This is the turning tray of a hand-twirled dice game. It carries a 5 mm die round under a clear dome and has to set it tumbling even in a gentle twirl.

Take y along the axis, front at −y. A 2 mm steel shaft, with a knurl 2.15 over its crests, runs through the middle and drives the tray. The twirling knob's 4.2 mm stem ends on that shaft at y −19.4 and gives a stop. Behind the tray is a fixed floor at y −8.3. Round it is the dome's wall, 30.6 mm inside, with three ribs reaching in to radius 14.5 and back to y −14. The dome's collar, 7 mm across, ends at −20.4. Over the tray's rim the dome's roof is at about y −20.2. Shaft and tray float 0.4 forward. A printed ring of six fields, 23.6 outside and 7.4 inside, has to lie flat and centred in the tray. It should look bright. 100,000 a year.

The tray is moulded in ABS, which takes the bright chrome finish. It is 29.6 mm across, which leaves 0.5 a side to the dome's wall. The rim is at y −13, 1 mm behind the dome's ribs and still 0.6 when the shaft floats forward.

The floor is flat over 24 mm for the printed ring, and a 7 mm flare round the post centres the ring's hole. Outside the flat, the wall slopes up 2.8 mm to the rim. Six ribs on it, 0.9 thick, push the die along. I keep them 2 mm high, because higher ones hold the die back when the twirl is gentle.

The 5 mm post is pressed home until it meets the knob's stem. Its 1.98 bore grips the knurl over 5 mm only; behind that it opens out, so the press stays short. The post's rear end stays 0.6 off the fixed floor.

The model, in CadQuery:

```python
"""Dish."""

from math import radians, tan
import cadquery as cq

WALL = 1.3
DRAFT = 1
EDGE_R, RIM_R = 0.6, 0.4
LEAD_IN = 0.3
SHAFT_D = 2
PRESS = 0.02  # a hole that takes a knurl is this much under the wire
PRESS_D = SHAFT_D - PRESS
FLOOR_BACK = -7  # back of the fixed floor behind the tray
FLOOR_FRONT = FLOOR_BACK - WALL
COLLAR_BACK = -20.4
DISH_D, DISH_RIM_D, DISH_FLAT_D = 29.6, 26.4, 24
DISH_FLOOR, DISH_RIM, DISH_WALL = -10.2, -13, 1.1  # 7.2 clear over the rim, where the die needs 6.8 to roll over
POST_D, FLARE_D, FLARE_H = 5, 7, 1
TRIP_RIBS, TRIP_W, TRIP_H = 6, 0.9, 2  # higher ribs would hold the die back in a gentle twirl
END_PLAY, ROTOR_GAP, DISH_GRIP = 0.4, 0.6, 5  # the shaft floats between its seat and its clip, and nothing else rubs
POST_TOP = COLLAR_BACK + END_PLAY + ROTOR_GAP


def lean(depth, angle=DRAFT):
    return depth * tan(radians(angle))


def outline(points):
    """A polygon of (u, v) or (u, v, corner radius)."""
    corners = [p[:2] for p in points]
    sketch = cq.Sketch().polygon(corners + corners[:1])
    for u, v, *own in points:
        if own:
            sketch = sketch.vertices(cq.selectors.NearestToPointSelector((u, v, 0))).fillet(own[0]).reset()
    return sketch


def turned(profile):
    """A body of revolution about the y axis, from (radius, y) points."""
    return cq.Workplane("XY").placeSketch(outline(profile)).revolve(360, (0, 0, 0), (0, 1, 0))


def hole(d, start, end, angle=0, lead_in=LEAD_IN):
    """A cored hole along y with its lead-in at the start; a drafted one has its size at half depth."""
    inward = 1 if end > start else -1
    r, taper = d / 2, lean(abs(end - start) / 2, angle)
    mouth = start - 0.1 * inward
    return turned([(0, mouth), (r + taper + lead_in + 0.1, mouth), (r + taper, start + lead_in * inward), (r - taper, end), (0, end)])


def make_dish():
    back, under, post = FLOOR_FRONT - ROTOR_GAP, DISH_FLOOR + DISH_WALL, POST_D / 2
    face = [(0, POST_TOP), (post, POST_TOP), (post + lean(DISH_FLOOR - POST_TOP), DISH_FLOOR - FLARE_H), (FLARE_D / 2, DISH_FLOOR - FLARE_H, EDGE_R), (FLARE_D / 2, DISH_FLOOR),
            (DISH_FLAT_D / 2, DISH_FLOOR, 0.3), (DISH_RIM_D / 2, DISH_RIM, EDGE_R), (DISH_D / 2, DISH_RIM, RIM_R)]
    rear = [(DISH_D / 2, DISH_RIM + DISH_WALL), (DISH_RIM_D / 2 + 0.7, DISH_RIM + DISH_WALL), (DISH_FLAT_D / 2 + 0.7, under, 1), (post, under), (post, back), (0, back)]
    dish = turned(face + rear)
    # Ribs on the wall part the six fields and trip the die
    rib = (
        cq.Workplane("YZ")
        .polyline([(DISH_FLOOR + 0.1, DISH_FLAT_D / 2 - 0.1), (DISH_FLOOR - TRIP_H, DISH_FLAT_D / 2 + 0.2), (DISH_FLOOR - TRIP_H, DISH_RIM_D / 2), (DISH_FLOOR + 0.1, DISH_FLAT_D / 2 + 0.3)])
        .close()
        .extrude(TRIP_W / 2, both=True)
    )
    for k in range(TRIP_RIBS):
        dish = dish.union(rib.rotate((0, 0, 0), (0, 1, 0), (k + 0.5) * 360 / TRIP_RIBS))
    # The bore grips the end of the shaft's knurl; the post is pressed home against the spinner's stem
    dish = dish.cut(hole(SHAFT_D + 0.4, back, POST_TOP + DISH_GRIP, DRAFT))
    return dish.cut(hole(PRESS_D, POST_TOP, back))


result = make_dish()
```
